In each corner of a cart's central bay, a lifting cylinder stands on a support between an upright wall and a cross beam that meet at a right angle; it presses down with up to 8.8 kN, its axis 33 mm from the wall and 30 mm from the beam, whose top lies 1 mm below the cylinder's base. The cylinder's flat base begins 5 mm from the wall and is held from below by four M6 screws, 13 and 53 mm from the wall and 12 and 90 mm from the beam. All four bases in the cart must lie in one plane although the frame is welded, and each cylinder must be able to shift 0.5 mm every way until the part it lifts is fitted; 600 supports are needed a year.

The support hangs on two edges, so it is a plain plate welded to wall and beam: S355, 66 × 102 × 12 mm, laser cut.

All four are skimmed level in one clamping once the frame is welded. The cut takes 1 mm and stops 3 mm short of the wall, so the cutter never touches it. The ledge that remains clears the cylinder's base by 2 mm.

If the wall's edge carried everything, the bending moment at the ledge would be 8.8 kN × 30 mm = 264 N m. On a section 102 wide and 11 thick that is 128 MPa, and the beam takes part of it.

The four holes are 7 mm for M6, which gives the 0.5 mm of shift.

The model, in CadQuery:

```python
"""Cylinder pad, with the origin in the middle of its underside.

Its ledge, toward +X, lies against the wall (the partition); its end at y = 51 or y = -51 meets the beam, depending on the corner.
"""

import cadquery as cq

BODY_SCREWS = [(x, y) for x in (-18, 60) for y in (-20, 20)]
PARTITION_X, PARTITION_Y = 322, 296
TRAY_T = 6
TRAY_Y = PARTITION_Y - TRAY_T
SEAT_CUT = 1
RAIL_HOLE = 7
BAR_X = 289
LIFT_Y = 260
PAD_T, PAD_LEDGE, PAD_Y = 12, 3, LIFT_Y - sum(x for x, _ in BODY_SCREWS) / len(BODY_SCREWS)
PAD_SIZE = (2 * (PARTITION_X - BAR_X), 2 * (TRAY_Y - PAD_Y))
PAD_SCREWS = [(y, LIFT_Y - x - PAD_Y) for x, y in BODY_SCREWS]


seat = (
    cq.Workplane("XY", origin=(-PAD_LEDGE, 0, PAD_T - SEAT_CUT))
    .rect(*PAD_SIZE)
    .extrude(SEAT_CUT)
)

pad = (
    cq.Workplane("XY")
    .rect(*PAD_SIZE)
    .pushPoints(PAD_SCREWS)
    .circle(RAIL_HOLE / 2)
    .extrude(PAD_T)
    .cut(seat)
)

result = pad
```
